This shaft carries a rubber track's sprocket outside a robot's hull and is turned by a hollow-shaft reducer inside. Positions are in mm along the axis from the sprocket's mid-plane, outward positive.

- Torque: 220 N·m rated, 330 peak, both ways. Track pull at 0: up to 3.7 kN.
- Reducer: bore 35 from −243 to −115.7, with a 10 mm keyway from −205.7 outward.
- Two taper roller bearings 40 × 68 × 19, back to back: cones at −99.7 to −80.7 and −55 to −36.
- A self-locking M40 × 1.5 shaft nut, 11 wide, sets them from the inner end.
- Lip seal for a 48 shaft, at −35 to −25. Mud and water outside.
- Sprocket hub: taper 1:10, 45 diameter at −18, keyway 12 wide. An M14 screw and a plate on the hub's outer face, at +38, draw it on.
- 60 a year.

Everything sits on one axis, so I turn the shaft from 42CrMo4 and grind the fits in line. It is nickel plated against water.

Diameters step up from the inner end: 35 for the reducer, 40 for thread and bearings, 48 for the seal. The step to 48 is the outer cone's stop, and the nut closes the pair against it. The seal's land is hardened, because grit under the lip would groove soft steel.

The taper ends at +36, 2 mm short of the hub's face. Without that gap the plate would meet the shaft before the hub is tight.

The weakest place in torsion is the reducer's key seat. On the 30 mm round left beside it, 330 N·m gives 62 MPa of shear. At the outer bearing's shoulder, 3.7 kN × 36 mm adds only 21 MPa of bending. The reducer's key is 80 long, the hub's 45.

The step to 40 starts at −113.7, 2 mm outside the end of the reducer's hollow shaft. With no gap, a hull plate that is a little thin would make the step push on the hollow shaft and load the reducer's bearing. That still leaves 3 mm of thread behind the nut.

The seal is pushed on over the taper, and a square step of 1.4 mm at the outer edge of its land would cut the lip. So I turn a smooth lead-in there, from 48 at −24 to 45.2 at −20; it stays 1 mm clear of the fitted seal.

CAD program (FreeCAD, mm):

```python
"""Drive shaft."""

import FreeCAD as App
import Part
from FreeCAD import Vector

PITCH = {3: 0.5, 4: 0.7, 5: 0.8, 6: 1, 8: 1.25, 10: 1.5, 12: 1.5, 14: 2, 16: 1.5, 20: 1.5, 22: 1.5, 24: 1.5, 25: 1.5, 27: 1.5, 32: 1.5, 33: 1.5, 35: 1.5, 40: 1.5}
KEYS = {12: (4, 4, 2.5), 15: (5, 5, 3), 20: (6, 6, 3.5), 25: (8, 7, 4), 35: (10, 8, 5), 42: (12, 8, 5)}  # DIN 6885: width, height, depth in the shaft
PLAY = 0.04  # taken off a spigot or a running journal
SEAT = 0.02  # interference of a bearing's seat
COVER_T = 2.66
COVER_HALF_W = 245
RIM_GAP = 5  # all round between the two weldments, cover and hull, which may each be 2 off size
HULL_X = COVER_HALF_W - COVER_T - RIM_GAP
TRACK_X = 335
HULL_FACE = HULL_X - TRACK_X  # the hull's side, measured outward from the middle of the track
DRIVE_D = 40
DRIVE_IN_D = 35
TAPER_W = 19
TAPER_AT = (HULL_FACE - 2, -55)
DRIVE_SEAL_D = 48
DRIVE_SEAL_LEAD = 4  # length of the smooth cone that leads the seal's lip onto its land
HUB_IN = -18
HUB_OUT = 38
HUB_TAPER, HUB_DRAW = (45, 10), 2  # large end, 1 in; the shaft ends this far short, so that its M14 screw draws the hub on: 40 kN hold 600 N m


def anticlockwise(corners):
    area = sum(a[0] * b[1] - a[1] * b[0] for a, b in zip(corners, [*corners[1:], corners[0]]))
    return list(corners if area > 0 else corners[::-1])


def half_section(*corners, edge=0.5):
    """Half the section of a round piece, through (diameter, z). Square outside corners get a lead-in chamfer if both their sides are longer than 2.4 times its size."""
    points, broken = [Vector(d / 2, z, 0) for d, z in anticlockwise(corners)], []
    for before, here, after in zip([points[-1], *points], points, [*points[1:], points[0]]):
        a, b = before - here, after - here
        if edge and here.x > 0 and abs(a.dot(b)) < 1e-6 and a.cross(b).z < 0 and min(a.Length, b.Length) > 2.4 * edge:
            broken += [here + a * (edge / a.Length), here + b * (edge / b.Length)]
        else:
            broken.append(here)
    return Part.Face(Part.makePolygon([Vector(p.x, 0, p.y) for p in [*broken, broken[0]]]))


def steps(start, *lengths):
    """Corners of a stepped diameter from z = start, given (diameter, z where it ends)."""
    ends = [start, *[z for d, z in lengths]]
    return [corner for (d, z), low in zip(lengths, ends) for corner in ((d, low), (d, z))]


def tap(z, m, engaged):
    """Blind thread down from z on the axis, 3.5 pitches deeper than its screw reaches."""
    depth = engaged + 3.5 * PITCH[m]
    return Part.makeCylinder(m / 2, depth, Vector(0, 0, z - depth))


def key_seat(d, z, length):
    """DIN 6885 seat on the +x side of a shaft, its middle at z."""
    width, height, depth = KEYS[d]
    x, r = d / 2 - depth, width / 2
    low, high = z - length / 2 + r, z + length / 2 - r
    seat = Part.Wire([
        Part.LineSegment(Vector(x, r, low), Vector(x, r, high)).toShape(),
        Part.Arc(Vector(x, r, high), Vector(x, 0, high + r), Vector(x, -r, high)).toShape(),
        Part.LineSegment(Vector(x, -r, high), Vector(x, -r, low)).toShape(),
        Part.Arc(Vector(x, -r, low), Vector(x, 0, low - r), Vector(x, r, low)).toShape(),
    ])
    return Part.Face(seat).extrude(Vector(height, 0, 0))


def taper_d(z):
    return HUB_TAPER[0] - (z - HUB_IN) / HUB_TAPER[1]


HUB_KEY, SHAFT_END = (42, 9.5, 45), HUB_OUT - HUB_DRAW  # keys: shaft, middle, length
DRIVE_THREAD = (TAPER_AT[0] - 14, TAPER_AT[0])  # starts 2 outside the end of the reducer's hollow shaft
DRIVE_END, DRIVE_KEYS = TAPER_AT[0] - 106, (HUB_KEY, (DRIVE_IN_D, TAPER_AT[0] - 62, 80))
DRIVE_FITS, DRIVE_LAND = (DRIVE_IN_D - PLAY, DRIVE_D + SEAT), (TAPER_AT[1] + TAPER_W, HUB_IN - HUB_DRAW)  # in the reducer and in the bearings; hardened for the lip seal
stock = 0

(journal, seat), (start, end) = DRIVE_FITS, DRIVE_LAND
inner = steps(DRIVE_END, (journal + stock, DRIVE_THREAD[0]), (DRIVE_D, DRIVE_THREAD[1] - 3), (DRIVE_D - 2.4, DRIVE_THREAD[1] + 1), (seat + stock, start), (DRIVE_SEAL_D + stock, end - DRIVE_SEAL_LEAD))
taper = [(taper_d(z) + stock - broken, z) for z, broken in ((end, 0), (SHAFT_END - 0.8, 0), (SHAFT_END, 1.6))]
shaft = half_section((0, DRIVE_END), *inner, *taper, (0, SHAFT_END), edge=0.8).revolve(Vector(0, 0, 0), Vector(0, 0, 1), 360)
for sizes in DRIVE_KEYS:
    shaft = shaft.cut(key_seat(*sizes))
shaft = shaft.cut(tap(SHAFT_END, 14, 26))

result = shaft
Part.show(result)
```
